A micrometer spindle lies beside a stage's moving table and has to push it. Design the arm between them.

Take the table's side as one datum and the plane where the spindle tip touches as the other. The spindle's axis is 30.3 mm out from the table's side. Its hardened, domed tip, 4.5 mm in diameter, pushes square to the contact plane with up to 20 N. The table has two M3 threads, 7 mm deep, at the spindle's height, 9.3 and 16.1 mm behind the contact plane.

The arm must give by less than 10 µm, and the tip must not dent it. A bracket passes 4.5 mm below the spindle's axis, and the table top is 7 mm above it. Keep everything behind the contact plane, because a nut comes within 0.3 mm of it. Dry room air. Quantity: 500 a year.

Stiffness and a hard contact face lead to 420 stainless, milled, hardened to 50 HRC, then ground where it seats and where the tip bears.

The arm is 7.5 mm thick, 0.75 mm clear of the bracket. It is 36.5 mm long, 20.5 mm wide at the table and tapers to 6 mm, because the moment falls toward the tip. Counting only the solid 6.4 mm strip in front of the screw holes, it bends 20 × 30.3³/(3 × 200,000 × 164) = 0.006 mm.

The push tries to roll the arm about its rear edge. With the screws 11.2 and 4.4 mm from that edge, the front one takes about 47 N, little for M3.

Deep 5.8 mm counterbores, entered from the tip end, leave a 10 mm grip for ordinary 16 mm screws. They are cut while the blank is still square, so the drill does not start on the slope.

The model, in OpenSCAD:

```openscad
// Push arm.

$fn = 96;

ARM_T = 7.5;
ARM_L = 36.5;
ARM_W = 20.5;
ARM_TIP = 6;
ARM_HEEL = 14.5;
ARM_OUTLINE = [[0, 0], [0, ARM_W], [-ARM_HEEL, ARM_W], [-ARM_L, ARM_TIP], [-ARM_L, 0]];
ARM_HOLES = [9.3, 16.1];
ARM_GRIP = 10;
M3_CLEAR = 3.4;
M3_SINK_D = 5.8;
eps = 0.01;

// Screw hole along x, with its head sunk from the left.
module screw_hole() {
    rotate([0, 90, 0]) {
        translate([0, 0, -eps])
            cylinder(d = M3_CLEAR, h = ARM_L + 2 * eps);
        translate([0, 0, -eps])
            cylinder(d = M3_SINK_D, h = ARM_L - ARM_GRIP + eps);
    }
}

module arm() {
    difference() {
        linear_extrude(height = ARM_T, center = true)
            polygon(ARM_OUTLINE);
        for (y = ARM_HOLES)
            translate([-ARM_L, y, 0])
                screw_hole();
    }
}

arm();
```
